- Ends the eight wires of one network cable on a circuit board; an installer lays each wire in and drives it down with an LSA punch-down tool.
- Datum: board's top, middle of the row (mm).
- Wires: 0.9 to 1.6 over the insulation. They come in from the side and must stay put before the blow.
- Contacts: eight flat forks, 3.5 apart along the row, 0.45 thick, 3.8 wide at the foot, 2.2 at the tip, from z 0.6 to 9.6. Their arms spread up to 0.3 each and twist. Tails 0.9 wide, with barbs of 1.2, go through the board. A fork may cross its wire aslant.
- Neighbours: a jack 15.2 ahead of the middle; screw heads from 5.6 to the side.
- The tool pushes down with up to 150 N.
- V-0, -10 to +60 °C.
- 480,000 a year.

The first question is how the forks fit: at 3.8 mm wide they can't stand in line at 3.5 mm. Turned 45° each takes (3.8 + 0.45) x 0.707 = 3.0 mm of the row, so I seat them aslant.

The block is moulded in V-0 polycarbonate, tough enough for the tool's blows, 6.5 x 30 x 11 mm. All slots open upward, so one core forms them without slides.

Each way is a slot 1.6 mm wide at its top, for the thickest wire, with its floor at z 7.4, so the wire lies between the fork's arms below their tips. Two pairs of thin ribs narrow it to 0.8 mm; they grip even a 0.9 mm wire until it is punched. Grooves run on down the sides, and chamfered teeth lead the wire in.

Under each slot a pocket, 4 x 1.3 mm at its foot, lets the arms spread and twist. Below it a seat 3.9 x 0.55 mm holds the fork's foot at its angle, and the barbs bite into a 1 mm hole in the floor.

The model, in FreeCAD:

```python
"""Block."""

import FreeCAD as App
import Part
from FreeCAD import Vector
from math import radians, tan

DRAFT = 0.5
BLOCK_W = 6.5
BLOCK_L = 30
BLOCK_H = 11
BLOCK_FLOOR = 0.6
WAY_PITCH, GROOVE_D, GROOVE_Z, TOOTH_CHAMFER = 3.5, 0.8, 1, 0.7
WAYS = [(k - 3.5) * WAY_PITCH for k in range(8)]
WIRE_SLOT, WIRE_Z = 1.6, 7.4
RIB_X, RIB_GAP, RIB_LEAD = 1.9, 0.8, 0.6  # thin ribs grip a wire that is laid in, above the fork's tips
POCKET = (4, 1.3)  # room for the fork's arms to spread and twist
SEAT, SEAT_TOP, SEAT_HOLE = (3.9, 0.55), 1.4, 1  # holds the fork's base
FORK_TURN = 45

ORIGIN, X, Z = Vector(0, 0, 0), Vector(1, 0, 0), Vector(0, 0, 1)


def drafted_box(length, width, height):
    """Box that stands centred on the XY plane and narrows upwards by the draft."""
    x, y = length / 2, width / 2
    inset = height * tan(radians(DRAFT))
    wedge = Part.makeWedge(
        -x, 0, -y, -y + inset, -x + inset,
        x, height, y, y - inset, x - inset,
    )
    return wedge.rotated(ORIGIN, X, 90)


def drafted_cut(length, width, depth):
    """Drafted box that hangs from the block's top and narrows downwards."""
    box = drafted_box(length, width, depth)
    return box.rotated(ORIGIN, X, 180).translated(Vector(0, 0, BLOCK_H))


lean = 2 * (BLOCK_H - SEAT_TOP) * tan(radians(DRAFT))
gap = [(RIB_GAP / 2, WIRE_Z), (RIB_GAP / 2, BLOCK_H - RIB_LEAD), (WIRE_SLOT / 2, BLOCK_H)]

block = drafted_box(BLOCK_W, BLOCK_L, BLOCK_H)
top_edges = [e for e in block.Edges if e.BoundBox.ZMin > BLOCK_H - 0.01]
block = block.makeChamfer(TOOTH_CHAMFER, top_edges)

# Wire slots, which run on down the sides as grooves; two pairs of ribs stay standing in each
outline = [Vector(-BLOCK_W / 2, y, z) for y, z in gap + [(-y, z) for y, z in gap[::-1]]]
wire_gap = Part.Face(Part.makePolygon(outline + outline[:1])).extrude(Vector(BLOCK_W, 0, 0))
block = block.cut([wire_gap.translated(Vector(0, y, 0)) for y in WAYS])
slot = drafted_cut(2 * RIB_X, WIRE_SLOT, BLOCK_H - WIRE_Z)
block = block.cut([slot.translated(Vector(0, y, 0)) for y in WAYS])
groove = drafted_cut(2 * GROOVE_D, WIRE_SLOT, BLOCK_H - GROOVE_Z)
block = block.cut(
    [groove.translated(Vector(x, y, 0)) for x in (-BLOCK_W / 2, BLOCK_W / 2) for y in WAYS]
)

# Pockets and seats that hold the forks aslant
span = POCKET[0] - POCKET[1]
r_bottom = POCKET[1] / 2
r_top = (POCKET[1] + lean) / 2
pocket_end = Part.makeCone(
    r_bottom, r_top, BLOCK_H - SEAT_TOP, Vector(0, span / 2, SEAT_TOP), Z, 180
)
outline = [
    Vector(-r_bottom, -span / 2, SEAT_TOP),
    Vector(r_bottom, -span / 2, SEAT_TOP),
    Vector(r_top, -span / 2, BLOCK_H),
    Vector(-r_top, -span / 2, BLOCK_H),
]
pocket_middle = Part.Face(Part.makePolygon(outline + outline[:1])).extrude(Vector(0, span, 0))
pocket = pocket_middle.fuse([pocket_end, pocket_end.rotated(ORIGIN, Z, 180)]).removeSplitter()
pocket = pocket.rotated(ORIGIN, Z, FORK_TURN - 90)
block = block.cut([pocket.translated(Vector(0, y, 0)) for y in WAYS])
seat = Part.makeBox(
    SEAT[0], SEAT[1], SEAT_TOP - BLOCK_FLOOR, Vector(-SEAT[0] / 2, -SEAT[1] / 2, BLOCK_FLOOR)
).rotated(ORIGIN, Z, FORK_TURN)
block = block.cut([seat.translated(Vector(0, y, 0)) for y in WAYS])
holes = [Part.makeCylinder(SEAT_HOLE / 2, BLOCK_H, Vector(0, y, 0)) for y in WAYS]
block = block.cut(holes)

result = block.removeSplitter()
Part.show(result)
```
